- Seals a motor's power receptacle against its connector box, IP67 in coolant spray.
- Datum: the receptacle's axis.
- Receptacle: flange 41 mm square with R4.5 corners; tail 28.5 mm across, passing through the gasket; four M3 screws on a 31.75 mm square.
- Box: flat machined face with an opening 35 mm square. A boss with an R2.9 inner corner fills each corner of the opening from 13 mm off both centre lines outwards, and holds a blind M3 thread.
- The flange is to settle 0.8 mm above the box.
- Up to about 100 °C.
- 20,000 a year.

Both faces are flat, so a flat sheet does the job: 1 mm NBR, which stands up to coolant oil, squeezed by a fifth to 0.8 mm. It is die-cut in one stroke.

The outline follows the 41 mm flange. The 29 mm bore passes the tail with 0.25 mm all round, which also centres the gasket while the screws go in.

The screw holes are 3.4 mm wide and run out through the corners as slots. Closed holes would leave webs of about 3 mm, which our rule die doesn't cut cleanly. The open slots cost no sealing, since the threads are blind and lie outside the sealing line.

That line is 3 mm wide along the sides of the box's opening, but only about 1.2 mm between a slot and the rounded edge of its boss. This is the place to watch in the water test.

CAD program (CadQuery, mm):

```python
"""Power gasket."""

import math

import cadquery as cq

GASKET_T = 1
POWER_FLANGE = 41
POWER_PITCH = 31.75
POWER_TAIL_D = 28.5

side = POWER_FLANGE
corner = 4.5
bore = POWER_TAIL_D + 0.5
pitch = POWER_PITCH
hole = 3.4

# Bolt holes lie on the diagonals, as slots open to the corners
bolt_radius = pitch / math.sqrt(2)
slot_length = 2 * 0.3 * bolt_radius + hole

slots = (
    cq.Workplane("XY")
    .polarArray(1.3 * bolt_radius, 45, 360, 4)
    .slot2D(slot_length, hole)
    .extrude(GASKET_T)
)

gasket = (
    cq.Workplane("XY")
    .box(side, side, GASKET_T, centered=(True, True, False))
    .edges("|Z")
    .fillet(corner)
    .faces(">Z")
    .workplane(origin=(0, 0, GASKET_T))
    .hole(bore)
    .cut(slots)
)

result = gasket
```
